- The middle link of a small arm that winds candy floss; 200 a year.
- Datum: elbow axis; x toward the wrist axis, at x = 105 mm.
- Elbow hub: 14 mm pilot, two M3 screws from the front at x = ±10.
- Wrist gearmotor, behind the link: 22 mm pilot, four M3 screws on a 28 mm circle, at 45°.
- Its cover, also behind: two 2.9 mm screws at x = 74, y = ±8.
- Wrist home switch: 4 mm barrel through the link at x = 83, y = 8.
- Elbow home magnet, 4 x 8 mm: at x = -4.1, y = 23.1, facing a switch behind the link.
- The links before and behind are 14 mm apart. Keep 2 mm clear of each.
- Loads: 5 N m from the elbow motor at its peak; a 0.54 kg motor at the wrist.
- Warm air with sticky floss; wiped daily.

Ten holes must sit true to two axes, so I mill the link from 6061-T6 plate, which brings both pilots out of one clamping. It is then painted, with the seats masked.

It is a flat bar 8 mm thick. That takes the magnet's full length, gives the hub's M3 screws 8 mm of thread and leaves 3 mm to each neighbouring link. Flat faces also wipe clean.

The ends are 40 mm across, which leaves 9 mm round the 22 mm gearhead pilot. The waist is 32 mm, blended with 40 mm radii. Its weakest section is at the wrist switch's hole: 5,000 N mm / 1,130 mm³ = 4.4 MPa, so strength is no concern. Seats and screw holes set the size.

The magnet falls outside the round end, so it gets its own 10 mm lobe, blended in with 9 mm radii.

The part in FreeCAD (millimetres):

```python
"""Forearm link."""

import math

import FreeCAD as App
import Part
from FreeCAD import Vector

FINE_CLEAR = 3.4
CLEAR = {3: 3.4, 4: 4.5, 5: 5.5, 6: 6.6, 8: 9, 10: 11}  # ISO 273, medium
FOREARM = 105
UPPER_ARM_ANGLE, FOREARM_ANGLE = -60, 0
LINK_T = 8
LINK_END = 20
LINK_WAIST = 32
CAP = (26, 8, 14, 10, 3)  # diameter, bore, pilot, screw radius, screw
GEAR_PILOT = 22
GEAR_BOLTS = 28
SENSOR_D = 4
MAGNET_D = 4
MAGNET_LOBE = 10
JOINT_SENSOR, COVER_SCREWS = (-22, 8), [(-31, -8), (-31, 8)]  # from a link's outer pivot


def grid(us, vs):
    return [(u, v) for u in us for v in vs]


def circle(d, count, start=0, at=(0, 0)):
    turns = [math.radians(start + 360 * k / count) for k in range(count)]
    return [(at[0] + d / 2 * math.cos(a), at[1] + d / 2 * math.sin(a)) for a in turns]


ELBOW_MAGNET = App.Rotation(Vector(0, 0, 1), UPPER_ARM_ANGLE - FOREARM_ANGLE).multVec(Vector(*JOINT_SENSOR, 0))


def line(start, end):
    return Part.LineSegment(start, end).toShape()


def arc(start, end, centre):
    """The shorter arc from start to end."""
    out = (start + end) * 0.5 - centre
    through = centre + out * ((start - centre).Length / out.Length)
    return Part.Arc(start, through, end).toShape()


def rounds(points, d, x=0):
    """Cylinders through the link, at points measured from (x, 0)."""
    return [Part.makeCylinder(d / 2, LINK_T, Vector(x + u, v, 0)) for u, v in points]


def cap_seat(size):
    return rounds([(0, 0)], size[2]) + rounds(grid((-size[3], size[3]), (0,)), size[4])


length = FOREARM
size = CAP
magnet = ELBOW_MAGNET

# Fillets between the round ends and the waist
waist_r = 40
waist_y = LINK_WAIST / 2 + waist_r
waist_x = math.sqrt((LINK_END + waist_r) ** 2 - waist_y ** 2)
end_x = waist_x * LINK_END / (LINK_END + waist_r)
end_y = waist_y * LINK_END / (LINK_END + waist_r)

# The home magnet stands in a lobe beside the link's root
lobe_r = MAGNET_LOBE / 2
root_r = 9
reach = magnet.Length
out = magnet * (1 / reach)
side = Vector(-out.y, out.x, 0)
along = ((LINK_END + root_r) ** 2 - (lobe_r + root_r) ** 2 + reach ** 2) / (2 * reach)
across = math.sqrt((LINK_END + root_r) ** 2 - along ** 2)
right = out * along - side * across
left = out * along + side * across
right_end, left_end = (c * (LINK_END / (LINK_END + root_r)) for c in (right, left))
right_lobe, left_lobe = (magnet + (c - magnet) * (lobe_r / (lobe_r + root_r)) for c in (right, left))

# Outline, counterclockwise from the lower side of the waist
half = LINK_WAIST / 2
a = Vector(waist_x, -half, 0)
b = Vector(length - waist_x, -half, 0)
c = Vector(length - end_x, -end_y, 0)
d = Vector(length - end_x, end_y, 0)
e = Vector(length - waist_x, half, 0)
f = Vector(waist_x, half, 0)
g = Vector(end_x, end_y, 0)
h = Vector(end_x, -end_y, 0)

outline = Part.Wire([
    line(a, b),
    arc(b, c, Vector(length - waist_x, -waist_y, 0)),
    Part.Arc(c, Vector(length + LINK_END, 0, 0), d).toShape(),
    arc(d, e, Vector(length - waist_x, waist_y, 0)),
    line(e, f),
    arc(f, g, Vector(waist_x, waist_y, 0)),
    arc(g, right_end, Vector(0, 0, 0)),
    arc(right_end, right_lobe, right),
    Part.Arc(right_lobe, magnet + out * lobe_r, left_lobe).toShape(),
    arc(left_lobe, left_end, left),
    Part.Arc(left_end, Vector(-LINK_END, 0, 0), h).toShape(),
    arc(h, a, Vector(waist_x, -waist_y, 0)),
])
bar = Part.Face(outline).extrude(Vector(0, 0, LINK_T))

holes = rounds([(magnet.x, magnet.y)], MAGNET_D + 0.1)
holes += cap_seat(size)
holes += rounds([(0, 0)], GEAR_PILOT, length)
holes += rounds(circle(GEAR_BOLTS, 4, 45), CLEAR[3], length)
holes += rounds(COVER_SCREWS, FINE_CLEAR, length)
holes += rounds([JOINT_SENSOR], SENSOR_D + 0.1, length)

result = bar.cut(Part.makeCompound(holes))
Part.show(result)
```
